This plate joins a small robot gripper to the arm's wrist and carries its frame and one end of its servo; 200 are needed a year, for dry indoor use. Measured from the wrist face and the gripper's axis, it meets a 6 mm spigot, M3 wrist screws that come from below and end inside the plate (four on a 14 mm circle, four on a 25 mm circle), two M3 bracket screws on each of two opposite sides, 14 mm apart and 4.5 mm up, and four standoffs with 6 mm M3 studs on a 28 mm square. The servo's ears seat 28.5 mm to one side with two M3 screws 8 mm up and 10 mm apart, its case starts 12 mm up, a connecting rod sweeps down to 10 mm above the wrist face, and a jam puts about 200 N through the standoffs.

Three sets of screws and a servo meet in one plate, and the sweeping rod limits its thickness. I make it 9 mm, which leaves 1 mm under the rod, and 37 mm square, enough to surround the standoffs.

It is PETG, printed on the wrist face so that this face comes out flat. Threads cut in the print would strip, so brass inserts take the wrist screws, the studs and the servo's screws. The holes of the inner wrist screws are also counterbored from above.

The bracket screws come from the side and have to carry the whole gripper. They get nuts instead, dropped into slots from above and kept there by small barbs.

A lug 17 mm wide reaches out to the servo's seat and stops at 11.8 mm, 0.2 mm short of the case. The spigot's hole is drilled to size after printing.

The model, in build123d:

```python
"""Base."""

from build123d import *

INSERT_D, INSERT_L, INSERT_HOLE_L, INSERT_LEAD = 4, 5, 7, 0.3
PIVOT_HOLE = 3.2
HEAD_BORE = 5.9
NUT_POCKET = 5.7
LEAD_IN = 0.4
BASE_W, BASE_T, BASE_CORNER, BASE_EDGE = 37, 9, 4.5, 0.6
HORN_PCD, CENTRE_HOLE = 14, 6  # the round 25T servo horn's pattern, as on a servo U bracket; the centre hole takes a 6 mm spigot
OUTER_PCD = 25
SIDE_HOLE_X, SIDE_NUT_Y, SIDE_HOLE_DEPTH = 7, 14, 8
SIDE_SLOT_T, SIDE_BARB, SIDE_BARB_UP = 2.7, 0.45, 2.2  # a barb on each side of a slot keeps the nut in
LUG_W = 17
LUG_BLEND = 1.5
POST_AT = 14
POSTS = [(x * POST_AT, y * POST_AT) for x in (-1, 1) for y in (-1, 1)]
SERVO_L = 40
SERVO_SHAFT_IN = 10
EAR_PITCH_L = 48
EAR_PITCH_W = 10
SERVO_SEAT_X, SERVO_SHAFT_Z, SERVO_PLAY = -28.5, 22, 0.2
SERVO_MID = SERVO_L / 2 - SERVO_SHAFT_IN
DOWN = (Align.CENTER, Align.CENTER, Align.MAX)
POST_FEET = [Pos(x, y, BASE_T) for x, y in POSTS]
WRIST = [Rot(0, 0, first + k * 90) * Pos(pcd / 2, 0, 0) * Rot(180, 0, 0) for pcd, first in ((HORN_PCD, 45), (OUTER_PCD, 0)) for k in range(4)]


def side(y):
    """A sketch plane at y, with its x along the plate's side and its own y up; it faces -y."""
    return Plane.XZ.offset(-y)


def hexagon(across_flats, rotation=0):
    return RegularPolygon(across_flats / 2, 6, major_radius=False, rotation=rotation)


def insert_holes(places, depth=INSERT_HOLE_L):
    """Holes for heat-set inserts, sunk from each place"""
    with BuildPart() as holes, Locations(*places):
        Cylinder(INSERT_D / 2, depth, align=DOWN)
        Cone(INSERT_D / 2, INSERT_D / 2 + INSERT_LEAD, INSERT_LEAD, align=DOWN)
    return holes.part


def ear_seats(z):
    """Where two screws enter the servo's seat."""
    return [Pos(SERVO_SEAT_X, way * EAR_PITCH_W / 2, z) * Rot(0, -90, 0) for way in (-1, 1)]


with BuildPart() as base:
    with BuildSketch():
        RectangleRounded(BASE_W, BASE_W, BASE_CORNER)
    extrude(amount=BASE_T)
    fillet(base.faces().sort_by(Axis.Z)[-1].edges(), BASE_EDGE)
    with BuildSketch() as blends:
        with Locations((SERVO_SEAT_X, 0)):
            Rectangle(-SERVO_SEAT_X, LUG_W, align=(Align.MIN, Align.CENTER))
        Rectangle(BASE_W, 2 * POST_AT - LUG_BLEND)
        fillet([v for v in blends.vertices() if SERVO_SEAT_X + 0.01 < v.X < 0 and abs(v.Y) < LUG_W / 2 + 0.01], LUG_BLEND)
    extrude(amount=BASE_T - BASE_EDGE)
    with Locations((SERVO_SEAT_X, 0, 0)):
        Box(-SERVO_SEAT_X - BASE_W / 2 + BASE_EDGE, LUG_W, SERVO_SHAFT_Z - SERVO_SHAFT_IN - SERVO_PLAY, align=(Align.MIN, Align.CENTER, Align.MIN))
    chamfer(base.faces().sort_by(Axis.Z)[0].edges(), LEAD_IN)
    add(insert_holes([*ear_seats(SERVO_SHAFT_Z + SERVO_MID - EAR_PITCH_L / 2), *POST_FEET]), mode=Mode.SUBTRACT)
    add(insert_holes(WRIST, BASE_T), mode=Mode.SUBTRACT)
    with Locations((0, 0, BASE_T)), PolarLocations(HORN_PCD / 2, 4, 45):
        Hole(HEAD_BORE / 2, BASE_T - INSERT_L)
    with Locations(Rot(180, 0, 0)):
        CounterSinkHole(CENTRE_HOLE / 2, CENTRE_HOLE / 2 + LEAD_IN, counter_sink_angle=90)
    for way in (-1, 1):
        with BuildSketch(side(way * BASE_W / 2)), Locations((-SIDE_HOLE_X, BASE_T / 2), (SIDE_HOLE_X, BASE_T / 2)):
            Circle(PIVOT_HOLE / 2)
        extrude(amount=way * SIDE_HOLE_DEPTH, mode=Mode.SUBTRACT)
        with BuildSketch(side(way * SIDE_NUT_Y)), Locations((-SIDE_HOLE_X, BASE_T / 2), (SIDE_HOLE_X, BASE_T / 2)):
            hexagon(NUT_POCKET, 30)
            Rectangle(NUT_POCKET, BASE_T, align=(Align.CENTER, Align.MIN))
            with Locations((0, SIDE_BARB_UP)), GridLocations(NUT_POCKET, 0, 2, 1):
                RegularPolygon(SIDE_BARB, 4, mode=Mode.SUBTRACT)
        extrude(amount=SIDE_SLOT_T / 2, both=True, mode=Mode.SUBTRACT)

result = base.part
```
